- One of two poles that lead the flux of a turning magnet into steel plate, to hold a tractor down with about 210 N; 600 a year.
- Datum: the magnet's axis, horizontal, 28 mm above the plate.
- Magnet: 40 mm across, 28 mm long, magnetised across. A quarter turn must switch the hold off.
- The poles stand left and right of it, held 16 mm apart by non-magnetic spacers.
- Chassis deck 24 mm above the axis, with M5 screws from above, 26 mm to the side and 8 mm before and behind the middle.
- A bearing plate for the magnet's rod lies across the front ends, 15 mm from the middle, with M4 screws 26 mm to the side and 16 mm below the axis.
- Bay: 41 mm to each side.
- The pole must clear the plate by 3 mm.
- Dust, some moisture.

The part is a flux path first, so it is mild steel. Each pole gives half the pull, 105 N on a 26 × 30 mm foot, which needs about 0.58 T. At the waist beside the magnet 13.6 mm of steel remain, so the same flux makes 0.58 × 780 / 408 = 1.1 T, well short of saturation.

The bore has a radius of 20.4 mm, 0.4 mm clear of the magnet. It wraps round above and below, so after a quarter turn each shoe joins north to south by itself and the plate lets go.

The block is 26 × 30 × 49 mm and fills the height from the deck to 3 mm above the plate. I mill it standing on end, so that outline and bore are cut together, then zinc plate it.

Both end faces carry the M4 thread, though only one is used. That way the same shoe, turned round, serves on either side.

The part in OpenSCAD (millimetres):

```openscad
// Pole shoe.

$fn = 96;
eps = 0.01;

PITCH = [[3, 0.5], [4, 0.7], [5, 0.8], [6, 1], [8, 1.25]];
DRILL_POINT = 140;
SIDES = [-1, 1];

BASE_TOP = 62;
WALL = 10;
DECK = BASE_TOP - WALL;
MAGNET_Z = 28;
ROTOR_D = 40;
AIR_GAP = 3;
SHOE_L = 30;
SHOE_IN = 8;
SHOE_OUT = 34;
SHOE_SCREW = [26, 8];
BRIDGE_SCREW_Z = -16;

module rect(x0, x1, y0, y1, r) {
    translate([x0 + r, y0 + r])
        offset(r = r)
            square([x1 - x0 - 2 * r, y1 - y0 - 2 * r]);
}

// A tapped hole from its mouth up along z, with the run-out under the thread and the drill's point.
module tapped(m, depth) {
    pitch = lookup(m, PITCH);
    r = m / 2;
    core = r - pitch / 2;
    drilled = depth + 2.5 * pitch;
    rotate_extrude()
        polygon([
            [0, -eps], [r, -eps], [r, depth],
            [core, depth], [core, drilled],
            [0, drilled + core / tan(DRILL_POINT / 2)]
        ]);
}

module shoe_holes() {
    for (s = SIDES) {
        translate([SHOE_SCREW[0], s * SHOE_SCREW[1], DECK - MAGNET_Z])
            rotate([180, 0, 0])
                tapped(5, 9);
        translate([SHOE_SCREW[0], s * SHOE_L / 2, BRIDGE_SCREW_Z])
            rotate([s * 90, 0, 0])
                tapped(4, 8.5);
    }
}

module shoe() {
    difference() {
        rotate([90, 0, 0])
            linear_extrude(height = SHOE_L, center = true)
                difference() {
                    rect(SHOE_IN, SHOE_OUT, AIR_GAP - MAGNET_Z, DECK - MAGNET_Z, 1);
                    circle(r = ROTOR_D / 2 + 0.4, $fn = 240);
                }
        shoe_holes();
    }
}

shoe();
```
